We need a strut that props the nose of a landing skid on an underwater vehicle. The skid is a level 42 mm tube. A 42 mm post rises from it and leans forward 28° from plumb.

Take as datum the point where the two axes cross. Your strut's axis meets the skid's axis 300 mm ahead of it. It meets the post's axis 164 mm above the skid's axis and 87 mm ahead of the datum. All three axes lie in one upright plane. From inboard, a level beam 50 mm wide and 30 mm high meets the skid squarely, its axis 285 mm ahead of the datum and level with the skid's. A short 30 mm tube meets the post from inboard at your strut's upper node. Both end 15.1 mm from the axis of the tube that they meet.

A hard landing puts half the vehicle's weight, 5 kN, upward on the skid at the strut's foot. The skid alone, 3 mm in the wall, can't carry that as a cantilever. The part works in seawater down to 2,000 m and gets knocked on deck. Skid and post are of welded 316. We need eight a year.

The axes' crossing points are 213 mm apart along the vehicle and 164 mm in height, so the strut is 269 mm long between nodes and stands at 38° to the skid. Carrying 5 kN upward, it takes 5 / sin 38° = 8.1 kN along its axis.

I use 316 tube, 30 × 3 mm, which welds to its neighbours without a change of metal. Its 254 mm² sees 32 MPa, and at this length buckling is no concern. Being narrower than the 42 mm tubes, it leaves room for a weld all round. Inboard, though, its flanks come within 0.3 mm of the cross beam and the short tube. Those two stretches are welded last, with beam and short tube in place, and the bead there joins all the members that meet.

It is sawn from stock and each end is notched to a 42 mm saddle, at the angle of the tube that it meets. The thin tips of the saddles are sawn off 15 mm from the node. One 5 mm hole through the wall lets the sea in, so the welded tube isn't a closed vessel at depth.

The model, in CadQuery:

```python
"""Brace. The finished part lies along x, from its node on the skid's axis at the origin to its node on the post's.

The nodes are worked out in the vehicle's axes: x to port, y aft and z up from the underside of the skid. There the brief's datum is y = -450, z = 21."""

import math
import cadquery as cq

TUBE = (42, 3)
THIN_TUBE = (30, 3)
VENT_D = 5
SKID_Z = TUBE[0] / 2
POST_FOOT, RAKE = -450, 28
BRACE_Y, BRACE_Z = -750, 185
EARS = 15.1  # the ears are sawn off that far from the node

rise = BRACE_Z - SKID_Z
run = POST_FOOT - rise * math.tan(math.radians(RAKE)) - BRACE_Y
length = math.hypot(run, rise)
slope = math.atan2(rise, run)

# direction of each saw cut's normal, square to the tube that the end saddles
skid_cut = math.pi / 2 - slope
post_cut = math.radians(RAKE) - slope


def saw_point(node, ears, angle, y):
    """Where the saw cut crosses the given y."""
    return node + ears / math.cos(angle) - y * math.tan(angle), y


def cope(node, angle, d):
    axis = (-math.sin(angle), math.cos(angle), 0)
    plane = cq.Plane(origin=(node, 0, 0), xDir=(0, 0, 1), normal=axis)
    return cq.Workplane(plane).circle(d / 2).extrude(2 * d, both=True)


def make_brace():
    """A sawn and coped tube along x. The frame floods through the vents."""
    d, wall = THIN_TUBE
    tube = (
        cq.Workplane("YZ")
        .workplane(offset=-50)
        .circle(d / 2)
        .circle(d / 2 - wall)
        .extrude(length + 100)
    )
    sawn = (
        cq.Workplane("XY")
        .polyline([
            saw_point(0, EARS, skid_cut, -d),
            saw_point(length, -EARS, post_cut, -d),
            saw_point(length, -EARS, post_cut, d),
            saw_point(0, EARS, skid_cut, d),
        ])
        .close()
        .extrude(d, both=True)
    )
    vent = cq.Workplane("XZ", origin=(0.45 * length, 0, 0)).circle(VENT_D / 2).extrude(d)
    return (
        tube.intersect(sawn)
        .cut(cope(0, skid_cut, TUBE[0]))
        .cut(cope(length, post_cut, TUBE[0]))
        .cut(vent)
    )


result = make_brace()
```
